A belt-shifting lever swings through 24 degrees on this piece, which joins it to a rocking bar. The bar has a boss 15.5 mm long with a 10 mm bore. The lever lies against one end of the boss and has an M6 thread right through it, 9.5 mm long; the piece turns with the lever and must hold it on without binding. The boss is 20 mm across at its thickest. A hand on the lever may push it along the pivot's direction with 30 N, 120 mm from the axis. The pivot works in lint and is oiled by hand, on a thread winder built 300 times a year. It is fitted with a screwdriver.

The hand's push is the hard case: 30 × 120 = 3600 N·mm tries to tip the lever off its seat. A shoulder screw meets it with a wide face. Clamped with 5 kN, a 9.96 mm shoulder stays shut up to about 5000 × 9.96 / 8 = 6200 N·mm. That clamping puts 314 MPa in the 4.5 mm thread relief, which is why I choose 42CrMo4 and not a free-cutting steel.

The shoulder is 15.7 long, 0.2 more than the boss, so the lever swings freely with the screw fully tight. The thread is 9 long, so its end stays inside the lever. A head 17 mm across and 4 thick covers most of the boss's end, and its 1.6 mm slot takes a broad driver. It is turned from bar and phosphated, which helps it hold oil.

The model, in CadQuery:

```python
"""Shifter screw."""

import cadquery as cq

PLAY = 0.04  # running fits; it comes off the shaft
END_PLAY = 0.2
PITCH = {2: 0.4, 3: 0.5, 4: 0.7, 5: 0.8, 6: 1}
CLAMP_M = 6
PIVOT_D = 10
PIVOT_BOSS = (-32, -16.5)
PIVOT_HEAD, PIVOT_SLOT, PIVOT_THREAD = (17, 4), 1.6, 9


def turned(*steps, start=0):
    """A round piece along z from its steps: diameter, length."""
    piece = cq.Workplane("XY")
    for d, length in steps:
        piece = piece.union(
            cq.Workplane("XY", origin=(0, 0, start)).circle(d / 2).extrude(length)
        )
        start += length
    return piece


def threaded_end(d, length):
    """The steps of a thread that ends in a relief before its shoulder."""
    relief = 2 * PITCH[d]
    return (d, length - relief), (d - 1.5 * PITCH[d], relief)


thread = CLAMP_M
length = PIVOT_THREAD
d = PIVOT_D
grip = PIVOT_BOSS[1] - PIVOT_BOSS[0] + END_PLAY
head = PIVOT_HEAD
slot = PIVOT_SLOT

screw = (
    turned(*threaded_end(thread, length), (d - PLAY, grip), head, start=-length)
    .faces("<Z").edges().chamfer(0.75 * PITCH[thread])
    .faces(">Z").edges().chamfer(head[1] / 5)
    .cut(
        cq.Workplane("XY", origin=(0, 0, grip + head[1]))
        .box(slot, 2 * head[0], head[1])
    )
)

result = screw
```
